- Houses an air motor's core, 87.92 mm across, from z = 15 to 149 mm, and leads its exhaust rearward. Rear end is z = 0.
- Rear cap: 96 mm bore over z = 0 to 18.5; six M6 screws at radius 41, ±18°, ±108° and ±140° from +y; 15 mm air feeds at radius 32, ±39°; 5 mm pin at radius 32, −32° from +x.
- Core: three M5 screws from behind, radius 39.5, 0°, 90°, 180° from +x, 4.5 kN each; outlets 17 × 11 mm toward −y, z = 48, 68, 88, 108; 24 mm nut washer on the axis; the cap's air feeds and pin run on into its rear face.
- Outer sleeve: 110 mm bore; 102.1 mm sealing lip over z = 122 to 128.
- Screwed-on ring: M95 × 1.5, z = 131.2 to 139.8.
- Gearbox: M95 × 1.5 over z = 143 to 154, seating on the front end with 12 kN; its 87.94 mm spigot centres in the bore over z = 149.5 to 154.
- Air at 7 bar; exhaust −30 °C.
- 300 a year. Lathes cannot finish deep bores.

The body has to clamp the core squarely and leave an air path around it. I turn it from 6061-T6 bar and rough-bore it. The 88 mm bore and its floor are then finished together on the mill, because the far end is beyond the boring bar.

A 98 mm waist leaves a 5 mm wall and a 6 mm exhaust space inside the sleeve. Four slots match the core's outlets. A 38 mm wide slot, 32 mm high, opens that space to the rear through floor and wall.

The floor is 15 mm thick. Screw heads sink 11 mm, leaving 4 mm under them; 4.5 kN on about 35 mm² is 130 MPa, within the alloy's strength. A 34 mm hole clears the nut and its washer.

A groove near the front seals the sleeve lip. Two 8 mm holes in the rear rim take a hook spanner for the gearbox joint and disappear under the cap.

The model, in CadQuery:

```python
"""Motor body."""

from math import cos, radians, sin
import cadquery as cq

SLEEVE_D, SLEEVE_Z, SLEEVE_L = 115, 53, 116
BLACK_CORD, BLACK_GAP = 4, 3.2
RING_H = 8.6
EDGE, LEAD_IN = 0.3, 0.5
PILOT_PLAY = 0.06
PITCH = {5: 0.8, 6: 1, 8: 1.25, 10: 1.5, 12: 1.75, 95: 1.5}  # ISO 261
DOWEL_TIGHT = 4.98
DOWEL_R, DOWEL_ANGLE = 32, -32  # clocks cap, body and core
CORD_DEPTH = 1.5
CORD_GROOVE_W = 2.65
SCREW_R = 41
SCREW_ANGLES = (18, 108, 140)
SCREW_D = 6
SCREW_THREAD_L, SCREW_DRILL_L = 11, 12.7
FEED_D, FEED_R, FEED_ANGLE = 15, 32, 39
COLLAR_H = 6.5
COLLAR_BORE = 96
SLEEVE_BORE = 110
SLEEVE_LIP = 6
LIP_GROOVE_AT = 2
RAMP_L = 1.5  # the lead-in that a seal slides over
BODY_Z, BODY_D, WAIST_D, BODY_BORE, BODY_FLOOR, NUT_ROOM_D = 41, 102, 98, 88, 15, 34
RETURN_W = 38
RETURN_R = 40
RETURN_DEPTH = 32
SPANNER_D, SPANNER_DEPTH, SPANNER_ANGLE = 8, 6, 70  # holes for a DIN 1810 B hook spanner, 95 to 100
JOINT_THREAD = 95
JOINT_L = 11
JOINT_ROOT_D = 93
JOINT_RELIEF_W = 3
TIE_R = 39.5
TIE_ANGLES = (0, 90, 180)
TIE_HOLE = 5.3
TIE_SINK_D = 9.5
TIE_SINK = 11
REAR_PLATE_T = 18
CYLINDER_L = 90
PORT_PITCH = 20
OUTLET_L, OUTLET_W, OUTLET_COUNT = 17, 11, 4


def polar(r, angle):
    return r * cos(radians(angle)), r * sin(radians(angle))


def both_sides(r, *angles):
    """Places at these angles to both sides of +y."""
    return [polar(r, 90 - side * angle) for side in (1, -1) for angle in angles]


def row(count):
    """Heights of a row of air ports above the cylinder's rear face."""
    return [CYLINDER_L / 2 + PORT_PITCH * (k - (count - 1) / 2) for k in range(count)]


RING_Z = SLEEVE_Z + SLEEVE_L + BLACK_GAP
HOUSING_Z = RING_Z + RING_H + BLACK_GAP
REAR_PLATE_Z = BODY_Z + BODY_FLOOR
CYLINDER_Z = REAR_PLATE_Z + REAR_PLATE_T
BODY_PILOT_L, BODY_SHOULDER, BODY_L = SLEEVE_Z + COLLAR_H - BODY_Z, RING_Z - BODY_Z, HOUSING_Z + JOINT_L - BODY_Z
SLEEVE_ROOM_L = SLEEVE_L - SLEEVE_LIP
LIP_SEAT = SLEEVE_Z + SLEEVE_ROOM_L - BODY_Z
SCREWS_AT, TIES_AT = both_sides(SCREW_R, *SCREW_ANGLES), [polar(TIE_R, angle) for angle in TIE_ANGLES]
DOWEL_AT = polar(DOWEL_R, DOWEL_ANGLE)
FEEDS_AT = both_sides(FEED_R, FEED_ANGLE)
SPANNERS_AT = both_sides(COLLAR_BORE / 2, SPANNER_ANGLE)
LIP_GROOVE = (BODY_D - 2 * CORD_DEPTH, LIP_SEAT + LIP_GROOVE_AT, LIP_SEAT + LIP_GROOVE_AT + CORD_GROOVE_W)
BODY_RELIEF = (JOINT_ROOT_D, BODY_SHOULDER, BODY_SHOULDER + JOINT_RELIEF_W)
BODY_GROOVE = (JOINT_ROOT_D, BODY_SHOULDER + RING_H + (BLACK_GAP - BLACK_CORD) / 2, BODY_SHOULDER + RING_H + (BLACK_GAP + BLACK_CORD) / 2)

PILOT_D = COLLAR_BORE - PILOT_PLAY
# corners (diameter, z) of the turned contour
BODY_SECTION = [
    (NUT_ROOM_D, 0), (PILOT_D - 2 * LEAD_IN, 0), (PILOT_D, LEAD_IN), (PILOT_D, BODY_PILOT_L), (WAIST_D, BODY_PILOT_L + RAMP_L),
    (WAIST_D, LIP_SEAT - 2 * RAMP_L), (BODY_D, LIP_SEAT), (BODY_D, BODY_SHOULDER - LEAD_IN), (BODY_D - 2 * LEAD_IN, BODY_SHOULDER),
    (JOINT_THREAD, BODY_SHOULDER), (JOINT_THREAD, BODY_L - 1), (JOINT_THREAD - 2, BODY_L),
    (BODY_BORE + 2 * LEAD_IN, BODY_L), (BODY_BORE, BODY_L - RAMP_L), (BODY_BORE, BODY_FLOOR), (NUT_ROOM_D, BODY_FLOOR)]

UNDERSIDE = cq.Workplane(cq.Plane(origin=(0, 0, 0), xDir=(1, 0, 0), normal=(0, 0, -1)))


def underside(part, *places):
    """Places for holes that are drilled upward."""
    return part.copyWorkplane(UNDERSIDE).pushPoints([(x, -y) for x, y in places])


body = (
    cq.Workplane("XZ")
    .polyline([(d / 2, z) for d, z in BODY_SECTION])
    .close()
    .revolve(360, (0, 0), (0, 1))
)

for root_d, low, high in (LIP_GROOVE, BODY_RELIEF, BODY_GROOVE):
    groove = cq.Workplane("XY", origin=(0, 0, low)).circle(SLEEVE_BORE / 2).circle(root_d / 2).extrude(high - low)
    body = body.cut(groove)

# The exhaust's way toward -y, out through the rim; its round inner end is centred on RETURN_R.
exhaust_slot = (
    cq.Workplane("XY", origin=(0, -(RETURN_R + SLEEVE_D) / 2, 0))
    .slot2D(SLEEVE_D - RETURN_R + RETURN_W, RETURN_W, 90)
    .extrude(RETURN_DEPTH)
)
outlets = (
    cq.Workplane("XZ")
    .pushPoints([(0, CYLINDER_Z - BODY_Z + z) for z in row(OUTLET_COUNT)])
    .slot2D(OUTLET_L, OUTLET_W)
    .extrude(BODY_D)
)
body = body.cut(exhaust_slot).cut(outlets)

body = underside(body, *FEEDS_AT).hole(FEED_D)
body = underside(body, DOWEL_AT).cskHole(DOWEL_TIGHT, DOWEL_TIGHT + 2 * EDGE, 90)
body = underside(body, *TIES_AT).cboreHole(TIE_HOLE, TIE_SINK_D, TIE_SINK)
# blind tapped holes
body = underside(body, *SCREWS_AT).cboreHole(SCREW_D - PITCH[SCREW_D], SCREW_D, SCREW_THREAD_L, SCREW_DRILL_L)

for x, y in SPANNERS_AT:
    side = cq.Workplane(cq.Plane(origin=(x, y, BODY_FLOOR / 2), xDir=(0, 0, 1), normal=(x, y, 0)))
    body = body.copyWorkplane(side).pushPoints([(0, 0)]).hole(SPANNER_D, SPANNER_DEPTH)

result = body
```
